A maker's badge with a bright metallic frame goes on the painted steel door of an indoor cabinet, on a flat area centred 90 mm left of the door's middle line and 536 mm above its lower edge. It frames a printed inlay 55 mm wide, 46 mm high and 0.5 mm thick with 0.5 mm corners, which must lie flush and be protected at its edges. The badge carries only its own weight and occasional wiping, and 3,000 are needed a year.

ABS is chosen because it takes chrome plating well, and moulding gives frame, recess and hollow back in one shot.

The badge is 60 × 52 × 6 mm. A recess 0.5 mm deep brings the inlay level with the frame, so no edge stands up to be caught in wiping. Its floor is flat over the inlay's full 55 × 46 mm, and a cove of 0.45 mm leads up to the rim outside that area.

Solid, the body would be 5.5 mm thick under the inlay and would sink as it cooled, and chrome shows every dip. It is therefore cored 3.5 mm deep from behind, which leaves a 2 mm face and walls of about 2 mm. The edge of those walls still offers 60 × 52 − 56 × 48 = 432 mm² for adhesive, ample for under 15 g with the inlay.

The sides have 2° of draft to leave the mould, and the front edge is rounded to 0.8 mm.

The part in OpenSCAD (millimetres):

```openscad
// Badge.

$fn = 96;

BADGE = [60, 52, 6];
BADGE_WALL = 2;
BADGE_CORNER = 1.5;
BADGE_EDGE = 0.8;
BADGE_COVE = 0.45;
BADGE_DRAFT = 2;
INLAY = [55, 46, 0.5, 0.5];  // width, height, thickness, corner radius
ROOT_R = 0.6;
eps = 0.01;

wide = BADGE[0];
high = BADGE[1];
thick = BADGE[2];

// A rounded rectangle that rises with a draft to a filleted top edge.
// The sizes hold at z = 0; below carries the walls on under it.
module block(width, height, corner, rise, edge, draft = 0, below = 0) {
    steps = $fn / 4;
    arc_x = corner - rise * tan(draft) - edge * tan(45 - draft / 2);
    arc_z = rise - edge;
    profile = concat(
        [[0, -below], [corner + below * tan(draft), -below]],
        [for (i = [0 : steps])
            let (a = draft + (90 - draft) * i / steps)
            [arc_x + edge * cos(a), arc_z + edge * sin(a)]],
        [[0, rise]]
    );
    hull()
        for (x = [-1, 1], y = [-1, 1])
            translate([x * (width / 2 - corner), y * (height / 2 - corner), 0])
                rotate_extrude()
                    polygon(profile);
}

difference() {
    block(wide, high, BADGE_CORNER, thick, BADGE_EDGE, BADGE_DRAFT);

    // recess for the inlay, with a cove around its floor
    translate([0, 0, thick])
        mirror([0, 0, 1])
            block(INLAY[0] + 2 * BADGE_COVE, INLAY[1] + 2 * BADGE_COVE, INLAY[3] + BADGE_COVE,
                  INLAY[2], BADGE_COVE, below = eps);

    // cored from behind
    block(wide - 2 * BADGE_WALL, high - 2 * BADGE_WALL, BADGE_WALL / 2,
          thick - INLAY[2] - BADGE_WALL, ROOT_R, BADGE_DRAFT, below = eps);
}
```
